This is the turning suction cup of a window cleaning robot; each robot has two, so 100,000 a year. It presses a wet cloth to the glass, lets air through to the fan and must lie flat by itself.

Heights are from the glass. The drive ends in a 9 mm square lug with 1.2 mm corners. The lug tapers by 2.5° a side from height 16 down to 12, then a 5.6 mm spigot runs to 9, where a screw with a 9 mm flange seats over a 5.5 x 1.5 O-ring. Torque is 2 N m at peak, suction 3 kPa.

A foam ring of radius 39 to 44, with its seat at 23.3 and 5 mm thick when free, rubs on the back and wants 30% squeeze. Air leaves inside it. The body's belly is at 22.8.

The cloth's back lies at height 6. Its carrier has a 116.4 mm bore and a floor whose top is at 7.8. Six hooks reach in to radius 57.3 at height 18.9. At radius 54.7 it has 24 slots, 1.6 mm wide.

A cup that must rock, seal and pass air at once is a moulding. I use ABS, 1.8 mm thick and 116 mm across.

The back is flat at height 19.8 out to radius 45, which squeezes the foam to 3.5 mm, the 30% asked. Twelve windows between radius 24.5 and 37 let the air through inside the seal.

The square socket fits the lug closely at height 16 and flares by 3° above it. The lug itself tapers below, so the wheel can tilt while the square still drives it. Its 1.8 mm floor leaves 1.2 mm for the 1.5 mm O-ring, which centres the wheel softly.

Twenty-four radial ribs, 1.1 mm at their rounded feet, end at height 6.1 and carry the cloth against the suction. They also drop into the carrier's slots and drive it. Every second rib starts only at radius 41.5, which leaves the windows clear. The rim's lower edge has a lead-in for the hooks.

CAD program (build123d, mm):

```python
"""Wheel. Suction cup with round-footed radial ribs that carry the cloth. Its socket flares above the lug's pivot, so that it lies flat on the glass by itself."""

import math
from build123d import *

THIN = 1.8
LUG = 9
LUG_R = 1.2
LUG_Z = 12
LUG_PIVOT = 16
FLOAT = 2.5
LUG_TIP_D = 5.6
SEAL_R = (39, 44)
PILE = 6
RING_R = 68.5
WHEEL_R, WHEEL_BACK, WHEEL_EDGE, WHEEL_RIBS, WHEEL_LEAD_IN, WINDOW_R = 58, 19.8, 18.6, 24, 2.6, (24.5, 37)


def rect(x0, x1, y0, y1, r=0):
    return [(x0, y0, r), (x1, y0, r), (x1, y1, r), (x0, y1, r)]


def outline(corners, grow=0.0, z=0.0):
    """A closed wire through corners (x, y, radius), counter-clockwise, moved outward by grow."""
    spots, turns = [Vector(c[0], c[1], z) for c in corners], []
    for k, corner in enumerate(corners):
        p, r = spots[k], corner[2] if len(corner) > 2 else 0
        u, v = (p - spots[k - 1]).normalized(), (spots[(k + 1) % len(spots)] - p).normalized()
        turn = math.atan2(u.cross(v).Z, u.dot(v))
        side, a, b = math.copysign(1, turn), Vector(u.Y, -u.X), Vector(v.Y, -v.X)
        if r and r + side * grow > 0.05:
            centre = p - u * r * math.tan(abs(turn) / 2) - a * r * side
            turns.append([centre + n * (r * side + grow) for n in (a, (a + b).normalized(), b)])
        else:
            turns.append([p + (a + b) * (grow / (1 + math.cos(turn)))])
    edges = []
    for before, points in zip(turns[-1:] + turns, turns):
        if (points[0] - before[-1]).length > 1e-5:
            edges.append(Edge.make_line(before[-1], points[0]))
        if len(points) == 3:
            edges.append(Edge.make_three_point_arc(*points))
    return Wire(edges)


def flank(low, high):
    """The plane or cone between two like edges."""
    a, b = low.position_at(0), high.position_at(0)
    if low.geom_type == GeomType.LINE:
        return Face(Wire.make_polygon([a, low.position_at(1), high.position_at(1), b]))
    side = (a - low.arc_center).cross(low.tangent_at(0))
    return Face.revolve(Edge.make_line(a, b), math.degrees(low.length / low.radius), Axis(low.arc_center, side))


def prism(corners, z0, z1, grow=0.0, draft=0.7):
    """The outline raised from z0 to z1; it narrows on its way by the draft."""
    if not draft:
        return Solid.extrude(Face(outline(corners, grow, z0)), (0, 0, z1 - z0))
    foot, head = outline(corners, grow, z0), outline(corners, grow - math.tan(math.radians(draft)) * abs(z1 - z0), z1)
    return Solid(Shell([Face(foot), Face(head), *map(flank, foot.edges(), head.edges())]))


def turned(*corners, angle=360):
    """A body of revolution about Z, from corners (radius, z, edge radius)."""
    return Solid.revolve(Face(outline(list(corners))).rotate(Axis.X, 90), angle, Axis.Z)


def peg(d, z0, z1, draft=0.7, at=(0, 0)):
    """A round boss or hole, d across at z0, that narrows toward z1 by the draft."""
    tip = d / 2 - math.tan(math.radians(draft)) * abs(z1 - z0)
    return Pos(at[0], at[1]) * turned((0, z0), (d / 2, z0), (tip, z1), (0, z1))


def along_x(shape, y=0.0, z=0.0):
    """Lays a shape's Z along X, and its Y along Z."""
    return Plane((0, y, z), x_dir=(0, 1, 0), z_dir=(1, 0, 0)) * shape


LUG_SQUARE = rect(-LUG / 2, LUG / 2, -LUG / 2, LUG / 2, LUG_R)


def wheel_section(inset):
    """The wheel's dished back and its rim, down to the cloth."""
    return [(0, PILE - 1), (WHEEL_R - inset + 0.13, PILE - 1), (WHEEL_R - inset, WHEEL_EDGE - inset, 0.2),
            (SEAL_R[1] + 1, WHEEL_BACK - inset), (0, WHEEL_BACK - inset)]


under, foot, seat, floor = WHEEL_BACK - THIN, PILE + 0.1, PILE + THIN, LUG_Z - THIN
spoke = [(-0.55, foot, 0.5), (0.55, foot, 0.5), (0.68, under + 0.5), (-0.68, under + 0.5)]
with BuildPart() as wheel:
    add(turned(*wheel_section(0)))
    split(bisect_by=Plane.XY.offset(seat), keep=Keep.TOP)
    add([turned(*wheel_section(THIN)), turned((WHEEL_R - 0.6, seat), (RING_R, seat), (WHEEL_R + 0.08, seat + WHEEL_LEAD_IN))], mode=Mode.SUBTRACT)
    with BuildSketch(Plane.XY.offset(WHEEL_BACK)) as windows:
        Circle(WINDOW_R[1])
        Circle(WINDOW_R[0], mode=Mode.SUBTRACT)
        with PolarLocations(WINDOW_R[1], WHEEL_RIBS // 2):
            Rectangle(WINDOW_R[1], 4, mode=Mode.SUBTRACT)
        fillet(windows.vertices(), 2)
    extrude(amount=-THIN, mode=Mode.SUBTRACT)
    inside = turned(*wheel_section(THIN - 0.3)) - turned(*rect(WHEEL_R - 2.6, RING_R, 0, seat))
    spokes = [along_x(prism(spoke, r, WHEEL_R, draft=0)) & inside for r in (7, sum(SEAL_R) / 2)]
    add([Rot(0, 0, 360 * k / WHEEL_RIBS) * spokes[k % 2] for k in range(WHEEL_RIBS)])
    add([turned((r - 0.5, under - 5), (r + 0.5, under - 5), (r + 0.6, under), (r - 0.6, under)) for r in (WINDOW_R[0] - 2, sum(SEAL_R) / 2)])
    add(turned((5, foot), (7.9, foot), (8.1, under), (0, under), (0, floor), (4.9, floor)))
    add([prism(LUG_SQUARE, LUG_PIVOT, LUG_Z, 0.03, 0.55), prism(LUG_SQUARE, LUG_PIVOT, WHEEL_BACK, 0.03, -FLOAT - 0.5),
         prism(LUG_SQUARE, WHEEL_BACK, WHEEL_BACK - 0.6, 0.7, 45), peg(LUG_TIP_D + 0.6, foot, LUG_Z, 0)], mode=Mode.SUBTRACT)

result = wheel.part
```
